Job: hold the lower bearing's steel bush in the base of a 60,000 rpm pump, and let it be taken out from below. Z is measured from the bearing's underside, up positive, in mm.

The bush is Ø24, from Z−3.6 to Z7, and springs press it down with up to 60 N. Two 24 × 1.5 O-rings must centre and damp it. Metal must stop it after 0.1 mm sideways.

The base offers a Ø30 bore, 7 long, upward from a face at Z−1, with four M3 threads on Ø37.5 at 45°. Motor windings start at Z9.

Below the bearing spins a nut with a Ø12 collar. It carries a Ø24 disc from Z−6 to Z−10 and ends at Z−15. Loose wires lie around it and must never touch it. A lid closes the room at Z−17.

Fore-vacuum, 1,000 a year.

All the seats share one axis and the load is only 60 N, so the holder is turned from 6061-T6 with spigot and bush seat in one setting.

The seat is Ø24.2, which gives the 0.1 mm stop all round. Two grooves, Ø26.66 and 2 mm wide, sit at Z2 and Z5. They squeeze the cords from 1.5 to 1.33 mm, or 11%, soft enough to damp.

The bush stands on a 1.4 mm floor. The floor's Ø15 hole clears the nut's collar by 1.5 mm.

A Ø29.96 spigot centres the holder in the base. A Ø45 × 4 flange takes four M3 screws from below.

Under the flange a skirt, Ø30 outside and Ø26 inside, runs down to Z−16.5. It passes the spinning disc with 1 mm to spare and ends 0.5 mm above the lid, so the wires stay outside.

The model, in build123d:

```python
"""Bearing holder. Comes out from below and frees the lower bearing; its skirt keeps the leads off the shaft nut."""

from collections import namedtuple
from math import cos, radians, sin
from build123d import *

CLEAR = {3: 3.4, 4: 4.5, 5: 5.5}  # clearance holes
EDGE = 0.5
BASE_Z = 12
CARRIER_Z = 80
LOWER_BEARING_Z = 32
UPPER_BEARING_Z = 132
COVER_SPIGOT = 3
ROOM_H = 19
Bearing = namedtuple("Bearing", "bore outside width ball balls shoulder")
LOW, HIGH = Bearing(8, 22, 7, 3.5, 12, 11), Bearing(12, 24, 6, 3, 15, 15)  # 708 and 71901
SEAT_PLAY, DAMPER_DEEP, DAMPER_W, DAMPER_PITCH = 0.1, 1.33, 2, 3
WAVE_H = 1.8
STOP_T = 0.8
STOP_BORE = 15
BUSH_FLOOR = 1
HOLDER_R, HOLDER_FLANGE_R, HOLDER_T, HOLDER_BOLT_R, HOLDER_BOLTS, GUARD_WALL = 15, 22.5, 4, 18.75, 4, 2
TOP_SEAT_UP = UPPER_BEARING_Z - CARRIER_Z
BUSH_R, SEAT_R, SPRING_DOWN = HIGH.outside / 2, HIGH.outside / 2 + SEAT_PLAY, -STOP_T - WAVE_H
BUSH_DOWN, HOLDER_DOWN, GUARD_DOWN = SPRING_DOWN - BUSH_FLOOR, BASE_Z + ROOM_H - LOWER_BEARING_Z, BASE_Z + COVER_SPIGOT + 0.5 - LOWER_BEARING_Z
HOLDER_LOWER = [(HOLDER_R, GUARD_DOWN), (HOLDER_R, HOLDER_DOWN - HOLDER_T), (HOLDER_FLANGE_R, HOLDER_DOWN - HOLDER_T)]
HOLDER_UPPER = [(HOLDER_FLANGE_R, HOLDER_DOWN), (HOLDER_R - 0.02, HOLDER_DOWN), (HOLDER_R - 0.02, LOW.width - EDGE), (HOLDER_R - 0.3, LOW.width)]
HOLDER_GUARD = [(HOLDER_R - GUARD_WALL, GUARD_DOWN), (HOLDER_R - GUARD_WALL, HOLDER_DOWN - HOLDER_T), (STOP_BORE / 2, HOLDER_DOWN - HOLDER_T)]
HOLDER_SEAT = [(STOP_BORE / 2, BUSH_DOWN), (SEAT_R, BUSH_DOWN), (SEAT_R, LOW.width)]
HOLDER_DAMPERS, CARRIER_DAMPERS = ([(BUSH_R + DAMPER_DEEP, up - DAMPER_W / 2, up + DAMPER_W / 2) for side in (-1, 1) for up in [seat + (b.width + side * DAMPER_PITCH) / 2]]
                                   for b, seat in ((LOW, 0), (HIGH, TOP_SEAT_UP)))
CUT = Mode.SUBTRACT


def circle_of(radius, count):
    """Places on a bolt circle, half a step off the x axis."""
    return [(radius * cos(radians(360 * (k + 0.5) / count)), radius * sin(radians(360 * (k + 0.5) / count))) for k in range(count)]


def turned(outside, inside=None):
    inside = inside or [(0, outside[0][1]), (0, outside[-1][1])]
    with BuildPart() as body:
        with BuildSketch(Plane.XZ):
            Polygon(*outside, *inside[::-1], align=None)
        revolve(axis=Axis.Z)
    return body.part


def tube(r0, r1, z0, z1):
    return turned([(max(r0, r1), z0), (max(r0, r1), z1)], [(min(r0, r1), z0), (min(r0, r1), z1)])


with BuildPart() as holder:
    add(turned(HOLDER_LOWER + HOLDER_UPPER, HOLDER_GUARD + HOLDER_SEAT))
    add([tube(SEAT_R - 1, *damper) for damper in HOLDER_DAMPERS], mode=CUT)
    with Locations(circle_of(HOLDER_BOLT_R, HOLDER_BOLTS)):
        Hole(CLEAR[3] / 2)

result = holder.part
```
